- Job: carries the rear edge of a mobile robot's plastic skirt at the tail of the welded steel chassis.
- Datum: centre line, inner face and top edge of the upright tail plate, which is 8 mm thick and 196 mm wide at the top.
- Skirt: its underside lies 3 mm above that edge. Two M5 screws come from above, 70 mm either side of centre and 21 mm aft, and end 4 mm below the edge.
- Room below: from 12 mm aft, a beam rocks underneath. Its top is 10 mm below the edge at rest, and rises to 5.7 mm below it at 98 mm off centre.
- Room aft: 59 mm, to the skirt's wall.
- Load: a hand pressing 250 N down on the skirt.
- Access: no tool reaches underneath once the robot is built.
- Indoors, wiped with disinfectant. 400 a year.

The part must hold the skirt 3 mm above the plate's edge with almost no room beneath, so it is a flat strip of 3 mm S235. A folded lip would stiffen it, but the rocking beam needs that space.

The strip is 196 x 30 mm and is welded along the plate's top edge. It covers the plate's 8 mm and overhangs by 22 mm, which leaves 9 mm from the screw centres to the free edge. With 250 N on that edge, spread over 44 mm of width, the root sees 250 x 22 / 66 = 83 MPa, against 235.

The two 6.4 mm holes take pressed-in M5 nuts. They need no spanner from below, and their hardened threads outlast threads cut in mild sheet when the skirt comes off often. Laser cutting makes outline and holes in one go. The strip is tumbled to break its edges and powder coated with the chassis.

The part in CadQuery (millimetres):

```python
"""Tail ledge. Welded on the tail plate's upper edge; the skirt lies on it.

z is up and +y points aft. The origin is the robot's, on the floor between its drive wheels:
the tail plate's inner face is at y = 380, and its top edge at z = 175.
"""

import cadquery as cq

WALL = 4  # formed ABS
SKIRT_TOP = 182
SHEET_T = 3
TUB_HALF = 98
TUB_END = 380
LEDGE_Z = SKIRT_TOP - WALL  # what the skirts lie on
CLINCH_HOLE = {4: 5.4, 5: 6.4}

LEDGE_FIXINGS = [(x, 21) for x in (-70, 70)]

ledge = (
    cq.Workplane("XY", origin=(0, TUB_END, LEDGE_Z - SHEET_T))
    .box(2 * TUB_HALF, 30, SHEET_T, centered=(True, False, False))
    .faces(">Z")
    .workplane(origin=(0, TUB_END, LEDGE_Z))
    .pushPoints(LEDGE_FIXINGS)
    .hole(CLINCH_HOLE[5])
)

result = ledge
```
